- Side wall of an arc chute: two of them hold five steel plates over each contact of a three-pole, 600 V switch.
- Datum: the rotor's axis. Sizes run from it toward the contact, and forward from the rear wall.
- Steel plates: 1.5 mm thick, fanned at 14, 20, 26, 32 and 38 degrees forward of the line to the contact. Each reaches from 50 to 73 mm from the axis. Tabs on both sides, from 55 to 65 mm, pass through the walls and are spread outside.
- Rear support: a groove in the switch's base, 2 mm wide, from 34.5 to 40.5 mm behind the axis.
- Front support: pockets 4 mm deep in a hood, whose roof lies 57 mm in front of the axis. Groove and pockets can be as long as needed.
- Arcs burn between the walls at each opening under load. No surface or edge may become conductive.
- 12,000 a year, put together by hand.

An arc burns right beside this wall, so the material comes first. GPO-3, a glass-polyester laminate, resists arcs and tracking. It is routed and not laser cut, because a laser would leave charred edges, and char conducts.

- **Outline, 42 x 97 mm.** It runs from 30 to 72 mm from the axis. The fanned plates lie between 39 and 71 mm, so they are covered over their full length. The height fills groove and pocket, with 0.5 mm left under the hood's roof.
- **1.5 mm thick.** It slips into the 2 mm groove by hand.
- **Five slots, 11 x 1.8 mm.** They take tabs of 10 x 1.5 mm with a little play, so five plates can be entered at once. Their ends are round, as the cutter leaves them. At least 3.9 mm of laminate remains between neighbours.

The wall is flat and has no front or back, so one part serves both sides of every chute.

The model, in build123d:

```python
"""Chute cheek. The rotor's axis lies at x = 142, y = 48.5, and the contact toward -x; y runs forward from the rear wall's inner face."""

from build123d import *

SHEET = 1.5
PLAY = 0.3
DEPTH = 150
PIVOT = (100, 211)
FLOOR_Y = DEPTH - SHEET
BARRIER_H = 57
ROTOR_X = 142
ROTOR_W = FLOOR_Y - PIVOT[0]
HOOD_T = 2.5
HOOD_H = 51
CHEEK_X = (70, 112)
CHEEK_FOOT = 8
CHEEK_R = 1
CHEEK_SLOT = (11, SHEET + PLAY)
ARC_ANGLES = range(14, 39, 6)
ARC_TAB = (55, 65)
ROOF = BARRIER_H + HOOD_H - HOOD_T

with BuildPart() as cheek:
    with BuildSketch():
        with Locations((CHEEK_X[0], CHEEK_FOOT)):
            RectangleRounded(CHEEK_X[1] - CHEEK_X[0], ROOF - CHEEK_FOOT - 0.5, CHEEK_R, align=Align.MIN)
        with Locations((ROTOR_X, ROTOR_W)), Locations([Rot(0, 0, 180 - a) * Pos(sum(ARC_TAB) / 2, 0) for a in ARC_ANGLES]):
            SlotOverall(*CHEEK_SLOT, mode=Mode.SUBTRACT)
    extrude(amount=SHEET / 2, both=True)

result = cheek.part
```
